This lid closes the electronics box of a prosthetic hand; 1,500 are needed a year. Measures are across from the box's middle, up from its lower edge, and deep from the joint face.

- The box is 32 x 28 mm outside, with 1.2 mm walls and 3.5 mm lower corners.
- Two M2 inserts at ±13.4 mm, height 24 mm.
- The circuit board lies loose on a ledge, its front 3.5 mm deep. It may be pressed at ±12.6 mm, heights 3.6 and 17.6 mm.
- A screwdriver must reach a 3 mm selector spindle, whose end stands 2.1 mm in front of the joint, at −7.5 mm, height 12 mm, with seven positions 45 degrees apart.
- A switch rod, 6.3 mm thick, slides across at height 24 mm, 6 mm deep. It has 3 mm necks from 2.6 to 10 mm either side of its middle. Its travel must end at 2 mm each way, against a 30 N push, without loading the switch.
- A spring moves across the front, 2.4 mm from the joint.

The lid closes the box, holds the board and stops the switch rod, so it is moulded in ABS with all these features on its inner side.

Four posts, 2 mm thick at the lid, reach 3.5 mm down and trap the board on its ledge. It then needs no screws. Two low ribs locate the lid inside the box, and two countersunk M2 screws hold it.

A rib with two lugs stops the rod. The lugs' outer faces are 8 mm from the middle, so the necks' ends at 10 mm meet them after 2 mm. They reach 4.2 mm deep, which is 1.35 mm into the groove. Each is 3 × 1.6 mm at its foot. The rib braces them, so only 1.7 mm stands free, and 30 N at the tip bends it with 30 × 1.7/2.1 = 24 MPa.

The plate is 2 mm thick and its raised marks add 0.3 mm, which stays below the spring. A 3.3 mm hole gives access to the selector, inside a dial with seven ticks. A second dial beside it is blank.

CAD program (CadQuery, mm):

```python
"""Module lid: x across from the middle, y up from the lower edge, z forward from the joint face, so depths are negative."""

import math
import cadquery as cq

FLOAT = 0.1  # gap from the locating ribs to the box's walls, and step from the lugs to the stop rib
DRAFT = 1
M2, M25, M3 = 2, 2.5, 3
CLEAR = {M2: 2.2, M25: 2.7, M3: 3.2}
SUNK_HEAD = {M2: 3.8, M25: 4.7}  # DIN 963
SUNK_RIM = {M2: 0.25, M25: 0.4}  # round land above the cone of a countersunk head
MODULE_W = 32
MODULE_H = 28
MODULE_CORNER = 3.5
WALL = 1.2
SLIDER_Y = 24
GUIDE_X = 10.4
STOP_X, STOP_L, STOP_T, STOP_RIB_H, STOP_H = 8, 3, 1.6, 2.5, 4.2  # a rib of the lid stops the slider, so that no finger loads the switch
LID_T = 2
LID_ROUND = 1
LID_SEAM_Y = 20.3
LID_SEAM_DEPTH = 0.2
LID_SCREW_X = 13.4
RELIEF = 0.3
DIAL_X, DIAL_Y, DIAL_D, DIAL_HOLE_D, DIAL_TICKS, DIAL_STEP = 7.5, 12, 9, 3.3, 7, 45
RIB_Y, RIB_D, RIBS, LABEL_Y, LABEL_W, LABEL_H = 12.8, 1.5, ((-12.3, 19.5), (0, 26.5), (12.3, 19.5)), 5, 24, 4  # ribs: x and upper end
BOARD_T = 1
BOARD_Z = -4.5
POST_D, POSTS = 2, ((-12.6, 3.6), (12.6, 3.6), (-12.6, 17.6), (12.6, 17.6))


def sunk_mouth(size):
    """The countersink in which a DIN 963 head lies flush."""
    return SUNK_HEAD[size] + 2 * SUNK_RIM[size]


def furrow(x, y0, y1, z, cutter):
    """A round-ended bar along y, from end to end; cutter: its thickness."""
    r = cutter / 2
    bend = r * math.sqrt(0.5)
    return (
        cq.Workplane("XY", origin=(x, 0, z))
        .moveTo(0, y0)
        .threePointArc((bend, y0 + r - bend), (r, y0 + r))
        .lineTo(r, y1 - r)
        .threePointArc((bend, y1 - r + bend), (0, y1))
        .close()
        .revolve(360, (0, 0), (0, 1))
    )


LEAN = math.tan(math.radians(DRAFT))


def drafted(x0, x1, y0, y1, depth, corner):
    """A rounded block that narrows from the joint face down to this depth."""
    profile = cq.Sketch().rect(x1 - x0, y1 - y0).vertices().fillet(corner)
    return (
        cq.Workplane("XY", origin=((x0 + x1) / 2, (y0 + y1) / 2, 0))
        .placeSketch(profile)
        .extrude(-depth, taper=DRAFT)
    )


lid = (
    cq.Workplane("XY", origin=(0, MODULE_H / 2, 0))
    .placeSketch(cq.Sketch().rect(MODULE_W, MODULE_H).vertices("<Y").fillet(MODULE_CORNER))
    .extrude(LID_T, taper=DRAFT)
    .faces(">Z")
    .edges("not >Y")
    .fillet(LID_ROUND)
)
lid = lid.union(
    cq.Workplane("XY", origin=(0, 0, LID_T))
    .pushPoints([(-DIAL_X, DIAL_Y), (DIAL_X, DIAL_Y)])
    .circle(DIAL_D / 2)
    .extrude(RELIEF)
)
for x, end in RIBS:
    lid = lid.union(furrow(x, RIB_Y, end, LID_T + RELIEF - RIB_D / 2, RIB_D))
lid = lid.cut(
    cq.Workplane("XY", origin=(-DIAL_X, DIAL_Y, LID_T + RELIEF))
    .polarArray(DIAL_D / 2 - 1.4, -DIAL_STEP, DIAL_STEP, DIAL_TICKS, fill=False)
    .box(1.4, 0.4, 2 * RELIEF)
)
lid = lid.cut(
    cq.Workplane("XY", origin=(0, LABEL_Y, LID_T))
    .rect(LABEL_W, LABEL_H)
    .extrude(-RELIEF)
    .edges("|Z")
    .fillet(0.8)
)

# the seam runs over the face and round both sides
seam_plane = cq.Workplane("XZ", origin=(0, LID_SEAM_Y, 0))
core = (
    seam_plane.rect(MODULE_W - 2 * LID_SEAM_DEPTH, 2 * (LID_T - LID_SEAM_DEPTH))
    .extrude(RELIEF / 2, both=True)
    .edges("|Y")
    .fillet(LID_ROUND - LID_SEAM_DEPTH)
)
seam = (
    cq.Workplane("XZ", origin=(0, LID_SEAM_Y, 0))
    .rect(2 * MODULE_W, 4 * LID_T)
    .extrude(RELIEF / 2, both=True)
    .cut(core)
)
lid = lid.cut(seam)

# posts that hold the board down, and two ribs that locate the lid in the housing
for x, y in POSTS:
    post = cq.Solid.makeCone(POST_D / 2 - 0.1, POST_D / 2, -BOARD_Z - BOARD_T, cq.Vector(x, y, BOARD_Z + BOARD_T))
    lid = lid.union(cq.Workplane(obj=post))
for y in (WALL + FLOAT, MODULE_H - 2 * WALL - FLOAT):
    lid = lid.union(drafted(1 - GUIDE_X, GUIDE_X - 1, y, y + WALL, 1.5, 0.5))

# the stop of the slider: a rib with a lug at each end, whose outer faces are STOP_X from the middle at mid depth
reach = STOP_X + LEAN * (STOP_RIB_H + STOP_H) / 2
lid = lid.union(
    drafted(-reach + FLOAT, reach - FLOAT, SLIDER_Y - STOP_T / 2 + FLOAT, SLIDER_Y + STOP_T / 2 - FLOAT, STOP_RIB_H, 0.2)
)
for x in (-reach, reach - STOP_L):
    lid = lid.union(drafted(x, x + STOP_L, SLIDER_Y - STOP_T / 2, SLIDER_Y + STOP_T / 2, STOP_H, 0.2))

lid = lid.copyWorkplane(cq.Workplane("XY", origin=(0, 0, LID_T + RELIEF))).pushPoints([(-DIAL_X, DIAL_Y)]).hole(DIAL_HOLE_D)
lid = (
    lid.copyWorkplane(cq.Workplane("XY", origin=(0, 0, LID_T)))
    .pushPoints([(x, SLIDER_Y) for x in (-LID_SCREW_X, LID_SCREW_X)])
    .cskHole(CLEAR[M2], sunk_mouth(M2), 90)
)

result = lid
```
